In the brake's slipping clutch, a star-shaped disc is squeezed between two friction linings, each 29 mm outside and 22.5 mm inside. We need the plate that backs a lining. Two go in each joint, 6,000 a year.

Both plates must turn with the shaft, which is 22 mm across with a flat 10.2 mm from its axis, and slide freely along it. One plate is pushed by the outer rim of disc springs, 34.6 mm across, with 290 N. The other rests on a nut face 32 mm across. The linings are glued on. The clutch slips at 2.65 N m, shared by both faces.

A brake pin comes in from the side to a radius of 26 mm. Axial room is tight, so keep the plate thin. It runs dry, at up to 3,030 rpm.

One flat disc serves both places, so there is nothing to mix up in assembly.

It is 36 mm across, so the springs' 34.6 mm rim bears fully on it, and it stays 8 mm clear of the pin. The bore is D-shaped with 0.1 mm of play all round: it slides along the shaft, and the flat turns it.

The spring pushes at radius 17.3 mm while the lining ends at 14.5 mm. Nothing clamps the plate there, so it is coned like a disc spring and stressed most at the bore. A new lining bears on its outer edge, with a lever of 2.8 mm: 6 × 290 × 2.8 / (2π × 11.1 × ln(18 / 11.1)) = 145 MPa in a 1 mm plate. Once it has worn to bear evenly, its push lies at about 12.9 mm, the lever is 4.4 mm and the stress 227 MPa. Soft 304 yields at about 210 MPa, so the sheet must be ordered cold-rolled, with a yield point of at least 350 MPa. At 0.5 mm the stress would be four times as high. So it is 1 mm.

Stainless sheet needs no coating that could come off under the glued lining. A laser cuts outline and D-bore in one go, and tumbling takes off the burr.

The part in build123d (millimetres):

```python
"""Large pressure plate. Turns with the shaft's flat. The lower one takes the rim of the disc springs, whose bore stands on the shim over the shaft's shoulder."""

from dataclasses import dataclass
from build123d import *

SHOULDER_OFFSET = 146
SEAM_GAP = 2.4
BAND_GROOVE = 1.5
SHIELD_THICK = 5
SHAFT_FLAT = 0.8
STAR = dict(arms=3, neck=2.2, head=2.5, neck_blend=3, thick=2, rise=4, clear=0.5)  # head: the flared end of an arm
CLUTCH = dict(lining=0.5, plate=1, cone=0.4, shim=0.3, play=0.1, friction=0.35)  # cone: what is left of the disc springs' rise
HUB = dict(shaft_end=11.5, web=0.8, race=12.5, flange=16, rings=19, ring=1.6, lip=0.7, nut=18, tube_end=23.5)  # heights over the motor's end shield; web, ring and lip are sizes
BOARD = 1.6
ENCODER_PILLAR, DRIVE_PILLAR = 22, 28
BEARINGS = {"6805": (25, 37, 7), "6804": (20, 32, 7), "6803": (17, 26, 5), "6801": (12, 21, 5), "6901": (12, 24, 6), "6001": (12, 28, 8), "3002": (15, 32, 13)}


@dataclass(eq=False)
class Module:
    """One size of joint. Sizes ending in _r are radii."""
    name: str
    barrel_r: float
    neck_r: float
    face: float  # from the port's axis down to the face of the next link
    offset: float  # from the port's axis to that of the link that carries the output
    top: float
    rim: tuple  # heights of the housing's slanted rim: away from the port, at the port
    brim: tuple  # the same for the cap
    dish_r: float
    spigot_r: float
    spigot: float
    screw: int
    screw_lengths: tuple  # port, output, gear
    port_pin: int
    web: float
    gear: str
    gear_r: float
    gear_bolt_r: float
    spline_r: float
    spline_bolt_r: float
    pitch_r: float
    gear_widths: tuple  # circular spline, crossed roller bearing, flexspline flange, wave generator
    shell_r: float
    shell_flange: float
    ledge_thick: float
    stator_r: float
    rotor_r: float
    stack: float
    coil: float
    bearing: str
    tube_bearing: str
    seal_r: float
    inner_seal: tuple  # outside radius, width
    lead_hole: float
    lead_angle: float
    clutch_r: float
    plate_r: float  # reaches past the disc springs' rim
    star_r: float
    star_root: tuple  # an arm's width, and its fillet
    block_screw_x: float
    shelf_x: float
    motor_ring: tuple  # inner radius, outer radius, the sensor's radius, pole pairs, sensor
    output_ring: tuple
    disc: tuple  # a disc spring: outside, bore, thickness, free height
    discs: int  # nested
    cap_pillar: int
    bus_angle: float
    leads: tuple  # free lengths: motor, brake, encoders
    watts: int
    motor: tuple  # N m and amps that it bears without end
    torques: tuple  # at the joint: rated (motor x ratio x 0.8, and the reducer's limit too), and the peak that the drive allows
    speed: int
    grams: dict

    def __post_init__(self):
        self.port = self.offset - self.face
        self.groove_r = self.neck_r - BAND_GROOVE
        self.mouth = SEAM_GAP - self.face
        self.recess = (self.screw + 1 - self.spigot) / 2 - self.face
        self.spline_z = self.recess + self.web
        self.roller_z = self.spline_z + self.gear_widths[0]
        self.hat_z = self.roller_z + self.gear_widths[1]
        self.shell_z = self.hat_z + self.gear_widths[2]
        self.ledge_z = self.shell_z + self.shell_flange
        self.journal_r, self.race_r, self.race = BEARINGS[self.bearing][0] / 2, BEARINGS[self.bearing][1] / 2, BEARINGS[self.bearing][2]
        self.floor_z = self.shell_z + 1 + self.race
        self.stack_z = self.floor_z + 1 + self.coil
        self.coil_top = self.stack_z + self.stack + self.coil
        self.shield_z = self.coil_top + 3
        self.deck = self.shield_z + SHIELD_THICK
        self.rear_race_z = self.deck - 2 - self.race
        self.star_z = self.deck + STAR["rise"]
        self.plate_z = self.star_z - CLUTCH["lining"] - CLUTCH["plate"]
        self.disc_z = self.plate_z - self.discs * self.disc[2] - CLUTCH["cone"]
        self.shim_z = self.disc_z - CLUTCH["shim"]
        self.hub_z = self.star_z + STAR["thick"] + CLUTCH["lining"] + CLUTCH["plate"]
        self.tube_race_z = self.deck + HUB["race"]
        self.rings_z = self.deck + HUB["rings"]
        self.encoder_z = self.deck + ENCODER_PILLAR
        self.drive_z = self.deck + DRIVE_PILLAR
        self.well_z = self.drive_z + BOARD + self.cap_pillar
        self.cam_z = self.spline_z + 3
        self.pilot_z = self.spline_z + 2.4
        self.inner_seal_z = self.pilot_z - self.inner_seal[1]
        self.seat_r = self.journal_r - 1.5
        self.nose_r = self.seat_r - 1
        self.tube_r, self.tube_race_r = BEARINGS[self.tube_bearing][0] / 2, BEARINGS[self.tube_bearing][1] / 2
        self.hub_r = self.tube_race_r + 3
        self.pilot_r = self.pitch_r + 1.5
        self.pillar_r = self.shell_r - 3
        self.board_r = self.pillar_r + 5
        self.lead_r = (self.rotor_r + self.stator_r + 1) / 2
        self.o_ring_r = self.gear_bolt_r - 5.25
        self.lip_r = self.motor_ring[1] + HUB["lip"]
        self.block_x = self.star_r + STAR["clear"]
        self.bushing_r = self.tube_r - 0.5


LARGE = Module("Large", barrel_r=61, neck_r=59.5, face=71, offset=SHOULDER_OFFSET, top=80, rim=(24, 63), brim=(42, 67), dish_r=33,
               spigot_r=54, spigot=10, screw=4, screw_lengths=(12, 25, 35), port_pin=10, web=5.5,
               gear="SHG-25", gear_r=55, gear_bolt_r=51, spline_r=42.5, spline_bolt_r=38.5, pitch_r=31.5, gear_widths=(10, 21, 3, 10),
               shell_r=46, shell_flange=6, ledge_thick=6.5, stator_r=40, rotor_r=25, stack=25, coil=6,
               bearing="6805", tube_bearing="6803", seal_r=16, inner_seal=(13, 4), lead_hole=8, lead_angle=220,
               clutch_r=14.5, plate_r=18, star_r=28.5, star_root=(5.2, 4), block_screw_x=36, shelf_x=17, disc=(34.6, 22.4, 0.5, 1.2), discs=3,
               motor_ring=(20.5, 27.8, 24.3, 64, "iC-MU"), output_ring=(10, 17.25, 13.5, 32, "iC-MU150"),
               cap_pillar=25, bus_angle=9, leads=(85, 55, 45), watts=400, motor=(1.75, 9.7), torques=(140, 157), speed=180,
               grams=dict(flexspline=150, spline=200, cam=140, inner=330, outer=420, stator=570, rotor=250, disc=2.1))


def d_shape(r, flat):
    with BuildSketch() as sketch:
        Circle(r)
        with Locations((flat + r, 0)):
            Rectangle(2 * r, 2 * r, mode=Mode.SUBTRACT)
    return sketch.sketch


s = LARGE

with BuildPart() as plate:
    with BuildSketch():
        Circle(s.plate_r)
        add(d_shape(s.seat_r + CLUTCH["play"], s.seat_r - SHAFT_FLAT + CLUTCH["play"]), mode=Mode.SUBTRACT)
    extrude(amount=CLUTCH["plate"])

result = plate.part
```
